This is the barrel from which a spring throws a drone's emergency parachute. Heights are from its lower end. There it is bonded over a base spigot 96.6 mm across and 10 high. At the top a sleeve and a collar, both bored 100.4 mm, are bonded on, and the closed lid's rim lies at 214.5 mm. A printed piston, 96 mm across, runs the whole length and must not catch. A 5 mm pin is pushed through barrel and piston at 59.5 mm to hold the spring's 91 N while the canopy is packed. Four M2.5 screws in the collar, at 209.5 mm and a quarter turn apart, peg the barrel, with one pair in line with the pin. The aircraft flies in dry weather, and 120 are built a year.

The piston must meet no step on its way out, so one plain tube makes the whole barrel. Phenolic laminate tube is light, bonds well and can be had with a smooth bore. It is sawn to length and drilled.

The bore is 97 mm, which gives the piston 0.5 mm all round and the base's spigot 0.2 mm for glue. The outside is 100 mm, for the same bond line under sleeve and collar, so the wall is 1.5 mm. The length is 214 mm: the tube stops 0.5 mm under the lid, which therefore closes on the collar and not on the laminate's edge.

The packing pin passes two 5.2 mm holes. Each wall takes half of the 91 N on 5 x 1.5 mm, about 6 MPa. Four 2.6 mm holes take the tips of the collar's screws, so the collar stays on the barrel even if its glue lets go.

The part in CadQuery (millimetres):

```python
"""Canister tube."""

import cadquery as cq

CLOSE = {2.5: 2.6, 3: 3.1}  # holes in which a screw clocks a tube, or a pin slides
ARM_Z = 482
HUB_GAP = 36
HUB_T = 2
ROOF_Z = ARM_Z + HUB_GAP / 2
TOP_Z = ROOF_Z + HUB_T
CAN_TURN = -45
CAN_D = 100
CAN_BORE = 97
CAN_SLEEVE_D = 104
CAN_SHORT = 0.5
CAN_FLOOR = 2.5
RIM_Z = 709
RIM_H = 10
RIM_SCREW_ANGLES = (45, 135, 225, 315)
SPRING_FITTED = 55
TUNNEL_Z = 4.5
COCKING_HOLE = 5.2
SPRING_Z = TOP_Z + CAN_FLOOR
PISTON_Z = SPRING_Z + SPRING_FITTED
COCKING_Z = PISTON_Z + TUNNEL_Z

CAN_TUBE_L = RIM_Z + RIM_H - CAN_SHORT - SPRING_Z

barrel = cq.Workplane("XY").circle(CAN_D / 2).circle(CAN_BORE / 2).extrude(CAN_TUBE_L)

cocking_hole = (
    cq.Workplane("YZ", origin=(0, 0, COCKING_Z - SPRING_Z))
    .circle(COCKING_HOLE / 2)
    .extrude(CAN_D, both=True)
)
barrel = barrel.cut(cocking_hole)

peg_hole = (
    cq.Workplane("YZ", origin=(CAN_SLEEVE_D / 2, 0, RIM_Z - SPRING_Z + RIM_H / 2))
    .circle(CLOSE[2.5] / 2)
    .extrude(-(CAN_SLEEVE_D - CAN_BORE))
)
for angle in RIM_SCREW_ANGLES:  # the rim's screws peg it
    barrel = barrel.cut(peg_hole.rotate((0, 0, 0), (0, 0, 1), angle + CAN_TURN))

result = barrel
```
